The middle block of an air-driven acid pump joins two PTFE bellows to one suction and one discharge tube. Positions are from its centre.

Bellows collars, 88 mm bore and 139 mm outside, lie 24.5 mm to each side. Their joints must stay tight through heat cycles without retightening. Each side takes two valve cases with a 34 × 4 mm nose and M36 × 1.5 thread, seated 11.5 mm out: discharge 6 mm rearward and 22.2 mm up, suction 6 mm forward and 22.2 mm down. Suction poppets seal on the block with 45° cones, over a 16 mm port. The 19.05 mm PFA tubes leave upward, 24 mm to the rear, and rearward, 18 mm down.

It carries 22 L/min of HF, HCl, H2SO4, H2O2 or NH4OH at 5 to 100 °C and 0.3 MPa, without metal or rubber. 1,000 a year.

Hot acid and the ban on metal leave fluoropolymers. PTFE matches the bellows, so their collars can be welded on all round. The block is turned from sintered rod, then milled and drilled, so every passage must be open to a straight tool.

- **Rim:** 1.2 mm bevels at 139 mm form half of each weld seam. Hubs of 88.08 mm, 3 mm high, fit tightly in the collars' bores and shut the crevice behind the weld.
- **Width:** a 16 mm passage, two 3.5 mm floors and two 16 mm deep sockets make 55 mm over the hubs.
- **Ports:** they run straight through, so one pair of passages serves both sides. At 22 L/min, 16 mm gives 1.8 m/s.
- **Discharge:** a vertical 15 mm hole under the tube would miss the upper port by 2.5 mm. Slanted by 20°, it reaches the port through the tube's own socket.
- **Suction:** one 16 mm hole from the rear meets the lower port.

The model, in CadQuery:

```python
"""Centre head. x to the rear, y up."""

from math import cos, radians, sin
import cadquery as cq

TIGHT = 0.08
EDGE = 0.5
HEAD_D, HEAD_W = 139, 49
SEAM = 1.2
HUB_H = 3  # the head enters the bore of each collar and shuts the crevice behind the weld
FOLD_BORE = 88
VALVE_R = 23
VALVE_ANGLE = 75
PORT_D, SEAT = 16, 1  # passage and its 45 degree seat
CASE_D = 36
CASE_PITCH = 1.5
SOCKET, SOCKET_THREAD = 16, 13
TUBE_D = 19.05
TUBE_FOOT = 55
DISCHARGE_REAR = 24
RISER_D, RISER_REAR, RISER_SLANT, RISER_L = 15, 23, 20, 39  # passage from the discharge tube's foot down to its valves
SUCTION_DOWN = 18  # the suction tube leaves to the rear
HUB_AT = HEAD_W / 2 + HUB_H
SEAT_AT = HUB_AT - SOCKET
SIDES = (1, -1)
VALVES = [(s * VALVE_R * cos(radians(VALVE_ANGLE)), s * VALVE_R * sin(radians(VALVE_ANGLE))) for s in SIDES]  # discharge, suction
RISER = cq.Plane(
    origin=(RISER_REAR, TUBE_FOOT, 0),
    xDir=(0, 0, 1),
    normal=(-sin(radians(RISER_SLANT)), -cos(radians(RISER_SLANT)), 0),
)

hub = cq.Workplane("XY").cylinder(2 * HUB_AT, (FOLD_BORE + TIGHT) / 2).edges("%CIRCLE").chamfer(EDGE)
head = cq.Workplane("XY").cylinder(HEAD_W, HEAD_D / 2).edges("%CIRCLE").chamfer(SEAM).union(hub)

# port, seats and threaded sockets of one valve place, as radius and height
socket = [
    (0, HUB_AT),
    (CASE_D / 2, HUB_AT),
    (CASE_D / 2, HUB_AT - SOCKET_THREAD),
    ((CASE_D - CASE_PITCH) / 2, HUB_AT - SOCKET_THREAD),
    ((CASE_D - CASE_PITCH) / 2, SEAT_AT),
    (PORT_D / 2 + SEAT, SEAT_AT),
    (PORT_D / 2, SEAT_AT - SEAT),
]
valve = (
    cq.Workplane("XZ")
    .polyline(socket + [(r, -z) for r, z in reversed(socket)])
    .close()
    .revolve(360, (0, 0), (0, 1))
)
for x, y in VALVES:
    head = head.cut(valve.translate((x, y, 0)))

discharge = (
    cq.Workplane("ZX", origin=(DISCHARGE_REAR, TUBE_FOOT, 0))
    .circle(TUBE_D / 2)
    .extrude(HEAD_D / 2 - TUBE_FOOT)
)
riser = (
    cq.Workplane(RISER)
    .workplane(offset=-RISER_D / 2)
    .circle(RISER_D / 2)
    .extrude(RISER_L + RISER_D / 2)
)
suction = (
    cq.Workplane("YZ", origin=(TUBE_FOOT, -SUCTION_DOWN, 0))
    .circle(TUBE_D / 2)
    .extrude(HEAD_D / 2 - TUBE_FOOT)
)
suction_start = VALVES[1][0] - PORT_D / 4
suction_port = (
    cq.Workplane("YZ", origin=(suction_start, -SUCTION_DOWN, 0))
    .circle(PORT_D / 2)
    .extrude(TUBE_FOOT - suction_start)
)

result = head.cut(discharge).cut(riser).cut(suction).cut(suction_port)
```
